Dusty air must not slip past the pleated filter of a small vacuum cleaner, which the owner pulls out by hand to change. The filter measures 76.8 x 30.7 mm and stands in a well of 81 x 34.9 mm, centred, on a frame whose rim is z 0; the filter's top is at z 2.1, and the air outlet in the well's wall begins at z 3. Suction reaches 2,600 Pa, and 60,000 seals are needed a year.

The gap to be sealed is 2.1 mm all round: (81 − 76.8) / 2. A soft ring that is wider than the gap closes it and also grips the well, so the filter needs no clip and still pulls out by hand.

I cut the ring from closed-cell foam, which air cannot pass through. It is 3 mm wide, so the well squeezes it by 0.9 mm, or 30%. That takes up moulding tolerances on both sides. Outside it measures 82.8 x 36.7 mm, and the hole matches the filter.

The sheet is 3 mm thick. It stands on the frame's rim and ends where the outlet begins, which uses all the height there is without blocking air. An adhesive face holds it to the frame, so it comes out with the filter and is replaced with it.

The model, in CadQuery:

```python
"""Filter gasket. z 0 is the frame's rim; the ring's centre lies at x 0, y -66.05."""

import cadquery as cq

BOX_FRONT = -46
WELL_X = 42
WELL_END = -85
DUST_FLAP_ROOM = 1


def filter_well(inset, height):
    """The well's outside; the side toward +y moves in by 1 mm more than the others."""
    y0 = WELL_END + inset
    y1 = BOX_FRONT - 0.1 - (inset + DUST_FLAP_ROOM)
    return (
        cq.Workplane("XY")
        .center(0, (y0 + y1) / 2)
        .rect(2 * (WELL_X - inset), y1 - y0)
        .extrude(height)
    )


# 3 wide, in a gap of 2.1 between the filter and its well.
gasket = filter_well(0.6, 3).cut(filter_well(3.6, 3))

result = gasket
```
